- Rigid heart of the plug that joins a tether to an underwater drone; a soft boot is moulded over it. 2,000 a year.
- Datum: sealing face z = 0 on the port's axis, y toward the tether.
- The port is a recess 24 mm across with its floor at z = -2.4. A keyway, 7 mm wide, ends at y = 19. The hull's deck around them lies at about z = 0.9 forward, and falls to 0.4 at the keyway's end.
- Three terminals with 2 mm pins, 3.2 mm long, sit at radius 7.6, at 30°, 150° and 270°. Their heads, 4 mm across and 1.2 mm thick, lie against the sealing face, touch the port's contacts and set the height.
- The tether's two wires, 1 mm thick, and its strength fibres arrive from y = 30. The third terminal is linked to one of the others.
- A captive M5 thumbscrew with a 7 mm retaining washer clamps the plug. The boot's top there is z = 5.
- Tether pull 200 N, aft or up; upward it presses about 530 N on the forward terminal.
- A rubber pad lies on the face inside radius 9.4 and round each terminal.

Rubber under a clamp screw creeps and loosens, so the screw must bear on something hard. The core's 11 mm boss rises to z = 5.3, just above the boot, and takes the screw's head. The tether's fibres are tied round this boss, so the pull bypasses the wires.

Three feet between the terminals centre the plug in the recess with 0.1 to 0.2 mm of play. The aft one runs on as the key. If its end alone took 200 N, its flat, 4 mm wide between the rounded corners and 2.5 mm high below the deck's edge, would bear about 20 MPa, which PBT and the hull's polycarbonate stand. The feet are 2.1 mm high and stop 0.3 mm above the floor, so the terminals always touch first.

Upward pull puts 530 N on the forward terminal's shoulder, 58 MPa. Glass-filled PBT stands that, and takes up little water.

Grooves 1.3 mm wide and deep lead the wires to the terminals, one of them round the side for the link, and are potted. A counterbore from below holds the washer, so the screw can't be lost. All of this opens along one axis, for a two-part injection mould.

The model, in CadQuery:

```python
"""Plug core. Takes the thumbscrew's squeeze and the tether's pull. The tether's fibres are tied round its boss, and its wires are potted in the grooves."""

import math
import cadquery as cq

DRAFT = 0.6
PORT_D = 24
PORT_KEY, PORT_PLAY = (7, 19), 0.1  # the keyway under the plug's tail: its width, and its end from the axis
CONTACT_R = 7.6
CONTACT_ANGLES = (30, 150, 270)
CONTACT_PIN = 2
PLUG_THICK = 5
PLUG_SPIGOT = 1
BOOT_TAPER = 6.6
CORE_R, CORE_THICK, CORE_GROOVE, CORE_FEET = 10.6, PLUG_THICK - 1.2, 1.3, (9.4, 50, 2.1)  # its feet: inner radius, angle, height
CORE_END, CORE_BOSS, JACKET_Y = 20, PLUG_THICK + 0.3, 30.5  # the thumbscrew bears on the core's boss and not on the boot
KEEPER = (3.85, 7, 0.6)
KEEPER_Z = 2.3


def tan(angle):
    return math.tan(math.radians(angle))


def polar(radius, angle):
    return radius * math.cos(math.radians(angle)), radius * math.sin(math.radians(angle))


def turned(*profile):
    """A solid of revolution about z, from its corners (radius, z)."""
    return cq.Workplane("XZ").polyline(profile).close().revolve(360, (0, 0), (0, 1))


def post(diameter, foot, top):
    """A boss or pin along z, which has this diameter at its top and grows toward its foot."""
    return turned((0, foot), (diameter / 2 + abs(top - foot) * tan(1), foot), (diameter / 2, top), (0, top))


def tapered(xs, ys, start, end):
    """A block between two heights, which has these limits in x and y at the first and grows toward the second."""
    width, depth = abs(xs[1] - xs[0]), abs(ys[1] - ys[0])
    more = abs(end - start) * tan(DRAFT)
    return (
        cq.Workplane("XY", origin=(sum(xs) / 2, sum(ys) / 2, start))
        .rect(width, depth)
        .workplane(offset=end - start)
        .rect(width + 2 * more, depth + 2 * more)
        .loft(ruled=True)
    )


CONTACTS = [polar(CONTACT_R, a) for a in CONTACT_ANGLES]


def port_outline(plane, play):
    """The port's recess, with the keyway that clocks the plug."""
    width, end = PORT_KEY
    radius, side, end, corner = PORT_D / 2 - play, width / 2 - play, end - play, 1.5 - play
    root = math.sqrt(radius**2 - side**2)
    return (
        plane.moveTo(side, root)
        .lineTo(side, end - corner)
        .tangentArcPoint((-corner, corner))
        .lineTo(corner - side, end)
        .tangentArcPoint((-corner, -corner))
        .lineTo(-side, root)
        .threePointArc((0, -radius), (side, root))
        .close()
    )


def core_blank():
    """Three feet between the contacts centre it in the recess, and the after one runs on as the key."""
    inner, angle, high = CORE_FEET
    depth = PLUG_SPIGOT + high
    top = port_outline(cq.Workplane("XY", origin=(0, 0, PLUG_SPIGOT)), PORT_PLAY)
    spigot = port_outline(top.workplane(offset=-depth), PORT_PLAY + depth * tan(1)).loft(ruled=True)

    room = cq.Workplane("XY").circle(inner).extrude(-high)
    for at in CONTACT_ANGLES:
        wedge = [(0, 0), polar(PORT_D, at + angle / 2 - 60), polar(PORT_D, at + 60 - angle / 2)]
        room = room.union(cq.Workplane("XY").polyline(wedge).close().extrude(-high))
    spigot = spigot.cut(room).cut(tapered((-1.4, 1.4), (PORT_D / 2 - 0.5, PORT_KEY[1] - 2), 0, -high))

    core = (
        cq.Workplane("XY", origin=(0, 0, PLUG_SPIGOT))
        .moveTo(*polar(CORE_R, BOOT_TAPER))
        .lineTo(CORE_R - 2, CORE_END)
        .lineTo(2 - CORE_R, CORE_END)
        .lineTo(*polar(CORE_R, 180 - BOOT_TAPER))
        .threePointArc((0, -CORE_R), polar(CORE_R, BOOT_TAPER))
        .close()
        .extrude(CORE_THICK - PLUG_SPIGOT)
        .edges("|Z")
        .edges(">Y")
        .fillet(2)
    )
    return core.union(spigot).union(post(11, 1, CORE_BOSS))


def core_ways():
    """From the tether's end to the plus and the minus terminal, and on from that to the third, which wakes the vehicle."""
    pair = [[(hand * 1.2, JACKET_Y), (hand * 1.2, CORE_END - 3), at] for hand, at in zip((1, -1), CONTACTS)]
    return [*pair, [polar(CONTACT_R, angle) for angle in range(CONTACT_ANGLES[1], CONTACT_ANGLES[2] + 1, 30)]]


core = core_blank()
for way in core_ways():
    for (x0, y0), (x1, y1) in zip(way, way[1:]):
        groove = (
            cq.Workplane("XY", origin=((x0 + x1) / 2, (y0 + y1) / 2, CORE_THICK))
            .slot2D(math.hypot(x1 - x0, y1 - y0) + CORE_GROOVE, CORE_GROOVE, math.degrees(math.atan2(y1 - y0, x1 - x0)))
            .extrude(-CORE_GROOVE)
        )
        core = core.cut(groove)

core = core.cut(post(5.4, -1, CORE_BOSS + 1)).cut(post(KEEPER[1] + 0.2, -1, KEEPER_Z))
for x, y in CONTACTS:
    core = core.cut(post(CONTACT_PIN + 0.1, CORE_THICK, 0).translate((x, y, 0)))

result = core
```
